The belly pan of a small jet aircraft is screwed on along its upper edges. Lower down it needs four more fixing points, which stand off the two keel rails inside.

Seen along the body, from its axis:

- Rail: a flat aluminium face 23 mm from the middle plane, from 62 to 95 mm below the axis. It must not be drilled. At the two front points a slot in it, from 71 to 86 mm below the axis, passes right behind the lug.
- A tray lies on top of the rail, 62 mm below the axis, and reaches 65 mm out.
- Pan: inside radius 100.5 mm, 2 mm thick.
- Screw: 2.9 × 9.5 tapping, pointing at the axis from 45° below the horizontal.
- Load: 100 N outward along the screw, from the air at 100 m/s.
- Hot sun, traces of kerosene.
- 240 a year, for both sides.

With no holes allowed in the rail, the lug is bonded to it. At this number a sintered PA12 piece needs no tool and can follow the pan's curve exactly.

It is a 9 mm thick bracket. Its root covers 31 mm of the rail's height, a glue face of about 277 mm². The screw's 100 N makes 3.9 N·m there, with its direct pull only 3.0 MPa. At the two front points the rail's slot takes 135 mm² of that face; the 142 mm² left above and below it see 3.4 MPa at the top edge. The arm narrows to about 10 mm near the skin, where the stress is about 6.7 MPa.

The outer end is cut to the 100.5 mm radius, so the pan lies on a land about 22 mm long and isn't drawn out of shape. A 2.3 mm pilot runs 10 mm deep; the screw bites 7.5. The top stays 0.2 mm below the tray.

The shape is symmetrical front to back, so the same piece turned round fits the other rail.

CAD program (CadQuery, mm):

```python
"""Pan lug. Bonded to a keel rail, for one of the belly pan's lower screws; drawn about that screw's station."""

import math
import cadquery as cq

T_SHEET = 3.04
PILOT = 2.3
BODY_R = 102.5
SKIN = 2
BORE_R = BODY_R - SKIN
LUG_SCREWS = [(x, -45) for x in (-894, -1553)]
KEEL_Y = 20
KEEL_Z = (-95, -62)
KEEL_OUT = KEEL_Y + T_SHEET


def polar(centre, radius, angle):
    return centre[0] + radius * math.cos(math.radians(angle)), centre[1] + radius * math.sin(math.radians(angle))


def radial(angle):
    """Outward from the body's axis; 0 is to the left, 90 up."""
    return cq.Vector(0, *polar((0, 0), 1, angle))


def skin_hole(d, angle, depth=12):
    plane = cq.Plane(origin=radial(angle) * (BODY_R + 1), xDir=(1, 0, 0), normal=radial(angle) * -1)
    return cq.Workplane(plane).circle(d / 2).extrude(depth + 1)


angle, top = LUG_SCREWS[0][1], KEEL_Z[1] - 0.2
bore = cq.Workplane("YZ").circle(BORE_R).extrude(10, both=True)

result = (
    cq.Workplane("YZ")
    .polyline([(KEEL_OUT, top), (BODY_R, top), polar((0, 0), BODY_R + 5, angle - 5), (55, -72), (KEEL_OUT, -93)])
    .close()
    .extrude(4.5, both=True)
    .intersect(bore)
    .cut(skin_hole(PILOT, angle))
)
```
